Cabinet doors, 516 mm wide and 20 mm thick, are framed round a 5 mm plastic panel. This is the horizontal member at the top and at the bottom of each door.

1. It fits between two corner pieces, each 28 mm long. Each sends a leg 15.7 x 9.7 mm and 22 mm long into the member's end, and is bonded there. Measured from the door's outer edge and front face, the leg lies at 2.15 to 17.85 mm and 5.15 to 14.85 mm.
2. The panel's edge enters it by 7 mm, in the middle of the thickness.
3. A strike plate for a 40 N magnetic catch sits on the rear face at mid-length: two M5 screws, 50 mm apart, 10 mm from the outer edge.
4. A door may be hung either way up.

Indoor use; 120 pieces yearly.

The member is the same section from end to end, so I saw it from an extruded 6063-T6 door profile, 28 x 20 mm. The length is 516 - 2 x 28 = 460 mm.

A chamber of 16 x 10 mm takes the corner legs with 0.15 mm of glue gap all round. The panel's groove is 5.6 mm wide and 7.5 mm deep, which leaves 0.6 mm of play on the thickness and 0.5 mm behind the edge.

Front and rear walls beside the chamber are 5 mm thick. That gives the strike's M5 screws six turns of thread straight in the wall, ample for 20 N each, and saves inserts. The two holes go through the rear wall only.

Every piece gets these holes, at top and bottom alike, so a door can be turned over and there is one piece to stock.

The model, in CadQuery:

```python
"""Lower door rail."""

import cadquery as cq

WIDTH = 1200
CELL = 40  # 40 series profile, slot 8
POST_X = WIDTH / 2 - CELL
LONG_RAIL = 2 * (POST_X - CELL)
DOOR_BAR, DOOR_T, DOOR_GAP, PANE_T, PANE_TUCK, PANE_PLAY = 28, 20, 2, 5, 7, 0.6
DOOR_HOLLOW = (2, 18, 5, 15)  # across the bar, then through it; the thick walls take the screws
STRIKE_AT = 10
STRIKE_SCREWS = [(-25, 0), (25, 0)]


def door_bar(size):
    """x runs from the door's edge to the pane, y from the front to the back."""
    u0, u1, v0, v1 = DOOR_HOLLOW
    length = size - 2 * DOOR_BAR
    return (
        cq.Workplane("XY", origin=(0, 0, -length / 2))
        .rect(DOOR_BAR, DOOR_T, centered=False)
        .extrude(length)
        .moveTo((u0 + u1) / 2, (v0 + v1) / 2)
        .rect(u1 - u0, v1 - v0)
        .cutBlind(length)
        .moveTo(DOOR_BAR, DOOR_T / 2)
        .rect(2 * PANE_TUCK + 1, PANE_T + PANE_PLAY)
        .cutBlind(length)
        .pushPoints([(23, DOOR_T / 2 - 6.3), (23, DOOR_T / 2 + 6.3)])
        .rect(6, 3.4)
        .cutBlind(length)
    )


size = LONG_RAIL / 2 - 2 * DOOR_GAP

screw_holes = (
    cq.Workplane("XZ", origin=(0, DOOR_T, 0))
    .pushPoints([(STRIKE_AT, u) for u, _ in STRIKE_SCREWS])
    .circle(5 / 2)
    .extrude(DOOR_T - DOOR_HOLLOW[3])
)

result = door_bar(size).cut(screw_holes)
```
